Design the rib that stiffens the joint between a gantry's box beam and the foot plate under it. The beam is a 200 mm square tube with 15 mm corner radii, and the foot extends 50 mm beyond each of its sides; measured from the corner where the tube's side plane meets the foot, the flat of that side runs from 15 to 185 mm up. Four ribs share a tipping moment of 0.4 kN m across the beam at each foot, and a year's production takes 960.

With 960 a year and no fits, this should be a flat piece that needs only cutting and welding. I laser-cut it from 12 mm S235, which welds to tube and foot alike.

The rib is 185 mm high, so it ends where the tube's upper corner begins to curve away and its weld has flat steel behind it. At the bottom it reaches 46 mm out, which leaves 4 mm of the 50 mm ledge for a weld round its toe. It tapers to 24 mm at the top, since the moment that it passes on falls with height. The upper outer corner is rounded by 2 mm.

Tipping puts about 400 / 0.2 / 2 = 1 kN on each rib. Over its foot of 46 x 12 mm that is 2 MPa, so stiffness matters here and strength doesn't.

The model, in OpenSCAD:

```openscad
// Foot gusset, drawn lying flat: from the corner of tube side and foot, x runs outward and y up the tube.

$fn = 96;

RIB_T = 12;
RIB_H = 185;
RIB_FOOT = 46;
RIB_TOP = 24;
RIB_R = 2;  // outer top corner

// The corner's arc touches the top edge and the sloping edge.
slope_length = norm([RIB_FOOT - RIB_TOP, RIB_H]);
corner_y = RIB_H - RIB_R;
corner_x = RIB_FOOT - ((RIB_FOOT - RIB_TOP) * corner_y + RIB_R * slope_length) / RIB_H;

module gusset() {
    linear_extrude(height = RIB_T)
        hull() {
            polygon([[0, 0], [RIB_FOOT, 0], [0, RIB_H]]);
            translate([corner_x, corner_y])
                circle(r = RIB_R);
        }
}

gusset();
```
